- A short shaft in a robot's wrist: a spur gear drives one end, a mitre gear on the other drives the tool flange's reducer.
- Datum: the flange's axis, which this shaft's axis meets at right angles. Distances run outwards from there.
- Mitre gear: 12 bore, 18 teeth of module 2, from 13 to 36, then a 0.5 shim.
- Ball bearings 12 × 32 × 10, from 36.5 to 46.5 and from 90 to 100. The outer one is held by a circlip in the housing and must take the mitre gear's outward thrust.
- A 3 mm spacer, then the spur gear: 12 bore, from 103 to 124, held by a circlip.
- Both gears use 4 × 4 × 20 keys.
- A cover's inner face is at 128.
- 13.3 N m peak at up to 2,700 rpm, either way.
- 80 a year.

Both gears and both bearings have a 12 mm bore, so the ends are 12. Between the bearings the shaft is 17, from 46.5 to 90. Those two shoulders do the important work: thrust from the mitre gear passes through the inner bearing's ring into the shaft, and out through the second bearing to the housing's circlip. A middle of 15 would be too low for it: the 0.5 chamfers would leave a flat face only up to 14 across, and the flat of a bearing's ring starts at 13.2 at best and 14 at worst, so they would touch over 0.4 mm or not at all. At 17 the face is flat up to 16, which gives at least 1 mm of contact and still stays below the rings' outside of about 18.

The mitre gear overhangs. Its tooth force of about 880 N acts 26 mm from the first bearing's middle and bends the 12 mm section with some 135 MPa, reversing every turn. Torsion adds 39 MPa. I choose 42CrMo4 for that, turned from bright bar at both ends.

The keyways are 2.5 deep, and a groove at 124 takes the circlip behind the spur gear. The shaft runs from 13.5 to 127, so it stops 1 mm short of the cover.

The model, in CadQuery:

```python
"""Pinion shaft."""

import cadquery as cq

SHIM = 0.5
KEY_WIDTH, KEY_DEPTH = 4, 2.5  # DIN 6885: width, depth in shaft
EDGE = 0.5  # chamfer on turned corners
SIDE_FLOOR_Y = 103
PINION_BEARING_Y = 36.5
PINION_GROOVE_START = SIDE_FLOOR_Y - 3
SMALL_MITRE_FRONT = 13
J6_KEY = 20  # every key of this train is 4 x 4 x 20: 92 MPa at the motor's peak
SIDE_HUB_END = 124
SIDE_SHAFT_END = 127
SIDE_KEY_MIDDLE = 113.5
SIDE_GROOVE_D, SIDE_GROOVE_WIDTH = 11.5, 1.1
SMALL_MITRE_START = SMALL_MITRE_FRONT + SHIM
SHAFT_D = 12
SHOULDER_D = 17  # 17: its shoulders reach past the bearing rings' rounded corners
SHOULDER_START, SHOULDER_END = PINION_BEARING_Y + 10, PINION_GROOVE_START - 10
PINION_KEY_MIDDLE = 26

r, shoulder_r = SHAFT_D / 2, SHOULDER_D / 2

shaft = (
    cq.Workplane("XZ")
    .polyline([
        (0, SMALL_MITRE_START),
        (r - EDGE, SMALL_MITRE_START),
        (r, SMALL_MITRE_START + EDGE),
        (r, SHOULDER_START),
        (shoulder_r - EDGE, SHOULDER_START),
        (shoulder_r, SHOULDER_START + EDGE),
        (shoulder_r, SHOULDER_END - EDGE),
        (shoulder_r - EDGE, SHOULDER_END),
        (r, SHOULDER_END),
        (r, SIDE_SHAFT_END - EDGE),
        (r - EDGE, SIDE_SHAFT_END),
        (0, SIDE_SHAFT_END),
    ])
    .close()
    .revolve(360, (0, 0), (0, 1))
)

side_groove = (
    cq.Workplane("XY", origin=(0, 0, SIDE_HUB_END))
    .circle(SIDE_GROOVE_D / 2 + 2)
    .circle(SIDE_GROOVE_D / 2)
    .extrude(SIDE_GROOVE_WIDTH)
)

# on the +x side of a shaft along z
keyways = (
    cq.Workplane("YZ", origin=(r - KEY_DEPTH, 0, 0))
    .pushPoints([(0, PINION_KEY_MIDDLE), (0, SIDE_KEY_MIDDLE)])
    .slot2D(J6_KEY, KEY_WIDTH, 90)
    .extrude(KEY_DEPTH + 1)
)

result = shaft.cut(side_groove).cut(keyways)
```
